This part closes the rear of a small stepper motor and takes the thrust of its lead screw: 260 N either way, plus about 25 N of bearing preload. Measured backwards from the stator's rear end face, it holds a 22 x 6 mm bearing from 1.3 to 7.3 mm, with a DIN 472 circlip in front of it, and leaves access to a shaft circlip, 16.2 mm across its lugs, behind it; it centres in the stator's 25 mm bore, seats four M3 screw heads (5.6 x 2.4 mm) at 6.5 mm on a 31 mm square, and clears an eight-sided winding frame, 37.7 mm across flats, and a 22.6 mm wide circuit board lying at 6 to 7 mm, with solder tails to 7.5 mm and a 13.9 mm wide socket whose mouth is 26.5 mm from the axis. The body is 42 mm square in a 43 mm bay, open on the socket's side, and 100,000 are needed a year.

The pockets for windings, board and socket would be slow to mill 100,000 times, so the cap is die-cast in aluminium A380, with 3 degrees of draft inside. What must be true is machined. Rim, 24.98 mm spigot and 22.01 mm bearing seat are turned in one holding, so the bearing runs true to the stator.

The bearing's outer ring stands on a 2.2 mm floor, which takes the push. An 18 mm hole through it lets circlip pliers reach the shaft. A 23 x 1.1 mm groove holds the bore circlip, which takes the pull.

The screw heads sink 3 mm into the rear face. Their holes cut into the winding room, so round pads inside wall them off and leave 1.6 mm under each head.

One side has a notch, about 18 mm wide, for the socket, and a ledge under the board that reaches nearly as far out as the socket's mouth. A well with a 1 mm floor keeps the solder tails 1 mm clear of the metal.

The model, in CadQuery:

```python
"""Rear cap. z = 0 is its outer face, the stator's rear end face lies at z = 9.5, and the socket is at -y."""

from math import radians, tan
import cadquery as cq

SIDE = 42
REAR_H = 9.5
HOLE_PITCH = 31
BREAK = 0.3  # chamfer on turned edges
GROOVE_W = 1.1
BORE_D = 25
SHOE_D = 29
POLES = 8
TIE_HOLE_D = 3.4
BEARING_D = 22
BEARING_H = 6
CLIP_GROOVE_D = 23
CORNER, CORNER_R, EDGE_R = 4, 1, 0.6
DRAFT_OUT = 1.5
DRAFT_IN, CAST_R, STOCK = 3, 0.8, 0.3
FLOOR, RECESS, RECESS_R = 1.6, 19.4, 1.5  # octagonal room for the coil ends
SPIGOT_H, SPIGOT_PLAY, UNDERCUT = 1.3, 0.02, 0.2  # centres the cap in the stator
SEAT_D = BEARING_D + 0.01  # H7
REAR_SEAT = 2.2
REAR_HOLE_D = 18
HEAD_HOLE_D, HEAD_DEPTH, PAD_D, PAD_H = 6.2, 3, 8.4, 3  # M3 x 40 screws then reach 3.5 into the front cap's 8.5 long threads, and leave 5 for the screws that mount the motor
LEDGE_W, LEDGE_H, LEDGE_Y, LEDGE_R, NOTCH_W, NOTCH_R = 16.4, 2.2, -26.5, 1.5, 18, 1.3
POCKET_W = 24.4  # room for the board
WELL_W, WELL_L, WELL_Y, WELL_FLOOR = 14.6, 8, -18.7, 1  # room for the solder joints
PAD_Y = -16.6
POLE_ANGLE = 360 / POLES
SHOULDER_Z = REAR_SEAT + BEARING_H
SPIGOT_D = BORE_D - SPIGOT_PLAY
TIES = [(x * HOLE_PITCH / 2, y * HOLE_PITCH / 2) for x in (-1, 1) for y in (-1, 1)]


def slope(height, angle):
    return height * tan(radians(angle))


def turned(*points):
    """A solid of revolution about z, from (radius, z) corners."""
    return cq.Workplane("XZ").polyline(points).close().revolve(360, (0, 0, 0), (0, 1, 0))


def cored(plan, top, floor):
    """A pocket as the die forms it: drafted, with a rounded floor."""
    return (
        cq.Workplane("XY", origin=(0, 0, top))
        .placeSketch(plan)
        .extrude(floor - top, taper=DRAFT_IN)
        .faces("<Z")
        .edges()
        .fillet(CAST_R)
    )


def cap_plan():
    half, flat, ledge = SIDE / 2, SIDE / 2 - CORNER, LEDGE_W / 2
    points = [
        (-ledge, LEDGE_Y), (ledge, LEDGE_Y), (ledge, -half),
        (flat, -half), (half, -flat), (half, flat), (flat, half),
        (-flat, half), (-half, flat), (-half, -flat), (-flat, -half),
        (-ledge, -half),
    ]
    ledge_roots = cq.selectors.BoxSelector((-NOTCH_W / 2, -half - BREAK, -1), (NOTCH_W / 2, -half + BREAK, 1))
    return (
        cq.Sketch()
        .polygon([*points, points[0]])
        .vertices(cq.selectors.InverseSelector(ledge_roots))
        .fillet(CORNER_R)
        .reset()
        .vertices(ledge_roots)
        .fillet(LEDGE_R)
        .reset()
    )


def cap_shell(plan, recess, height, face):
    """A cap as cast, with its outer face at z = face and stock on the rim."""
    rim, top, boss = height + STOCK, height + SPIGOT_H, SPIGOT_D / 2 + STOCK
    return (
        cq.Workplane("XY", origin=(0, 0, rim))
        .placeSketch(plan)
        .extrude(face - rim, taper=DRAFT_OUT)
        .faces("<Z")
        .edges()
        .fillet(EDGE_R)
        .cut(recess)
        .union(turned((0, FLOOR), (boss + slope(top - FLOOR, DRAFT_IN), FLOOR), (boss, top), (0, top)))
        .edges("%CIRCLE")
        .edges(cq.selectors.RadiusNthSelector(-1))
        .fillet(CAST_R)
    )


def seat_core(height, seat, hole, end):
    """The stepped core through a cap's middle, with stock for the bearing seat."""
    top, floor = height + SPIGOT_H, seat + STOCK
    steps = [(SEAT_D / 2 - STOCK, top, floor), (hole / 2 + slope(floor - end, DRAFT_IN), floor, end)]
    corners = [p for r, high, low in steps for p in ((r, high), (r - slope(high - low, DRAFT_IN), low))]
    return (
        turned((0, top), *corners, (0, end))
        .edges("%CIRCLE")
        .edges(cq.selectors.RadiusNthSelector(-2))
        .fillet(CAST_R)
    )


def seat_cuts(height, seat):
    """Rim, spigot and bearing seat, which are turned in one holding."""
    top, spigot, bore = height + SPIGOT_H, SPIGOT_D / 2, SEAT_D / 2
    return [turned((spigot - BREAK, top), (spigot, top - BREAK), (spigot, height - UNDERCUT), (SHOE_D / 2, height - UNDERCUT),
                   (SHOE_D / 2, height), (SIDE, height), (SIDE, top)),
            turned((0, seat), (bore, seat), (bore, top - BREAK), (bore + BREAK, top), (0, top))]


def rear_recesses():
    """Room for the coil ends and the board, the socket's notch, and a well under the solder joints."""
    side, pocket = slope(RECESS, POLE_ANGLE / 2), POCKET_W / 2
    shoulder = pocket - RECESS - side
    points = [
        (-pocket, -RECESS), (pocket, -RECESS), (pocket, shoulder),
        (RECESS, -side), (RECESS, side), (side, RECESS),
        (-side, RECESS), (-RECESS, side), (-RECESS, -side),
        (-pocket, shoulder),
    ]
    recess = cq.Sketch().polygon([*points, points[0]]).vertices().fillet(RECESS_R).reset()
    rim = REAR_H + STOCK
    mouth = NOTCH_W / 2
    foot = mouth - slope(rim - LEDGE_H, DRAFT_IN)
    notch = (
        cq.Workplane("XZ", origin=(0, PAD_Y, 0))
        .polyline([(-foot, LEDGE_H), (foot, LEDGE_H), (mouth, rim), (pocket, rim),
                   (pocket, rim + SPIGOT_H), (-pocket, rim + SPIGOT_H), (-pocket, rim), (-mouth, rim)])
        .close()
        .extrude(NOTCH_W)
        .edges("|Y")
        .edges(cq.selectors.BoxSelector((-mouth - BREAK, PAD_Y - NOTCH_W, rim - BREAK), (mouth + BREAK, PAD_Y, rim + BREAK)))
        .fillet(NOTCH_R)
        .edges("|Y and <Z")
        .fillet(CAST_R)
    )
    well = (
        cq.Sketch()
        .push([(0, WELL_Y)])
        .rect(WELL_W, WELL_L)
        .reset()
        .vertices()
        .fillet(RECESS_R)
        .reset()
    )
    return [cored(recess, rim, FLOOR), notch, cored(well, rim, WELL_FLOOR)]


def rear_casting():
    recess, notch, well = rear_recesses()
    pads = (
        cq.Workplane("XY", origin=(0, 0, FLOOR))
        .pushPoints(TIES)
        .circle(PAD_D / 2)
        .extrude(PAD_H, taper=DRAFT_IN)
    )
    heads = (
        cq.Workplane("XY")
        .pushPoints(TIES)
        .circle(HEAD_HOLE_D / 2 + slope(HEAD_DEPTH, DRAFT_IN))
        .extrude(HEAD_DEPTH, taper=DRAFT_IN)
    )
    return (
        cap_shell(cap_plan(), recess, REAR_H, 0)
        .union(pads)
        .cut(heads)
        .cut(notch)
        .cut(well)
        .cut(seat_core(REAR_H, REAR_SEAT, REAR_HOLE_D, 0))
    )


cap = rear_casting()
for tool in seat_cuts(REAR_H, REAR_SEAT):
    cap = cap.cut(tool)

clip_groove = cq.Workplane("XY", origin=(0, 0, SHOULDER_Z)).circle(CLIP_GROOVE_D / 2).extrude(GROOVE_W)
tie_holes = cq.Workplane("XY").pushPoints(TIES).circle(TIE_HOLE_D / 2).extrude(REAR_H + SPIGOT_H)

result = cap.cut(clip_groove).cut(tie_holes)
```
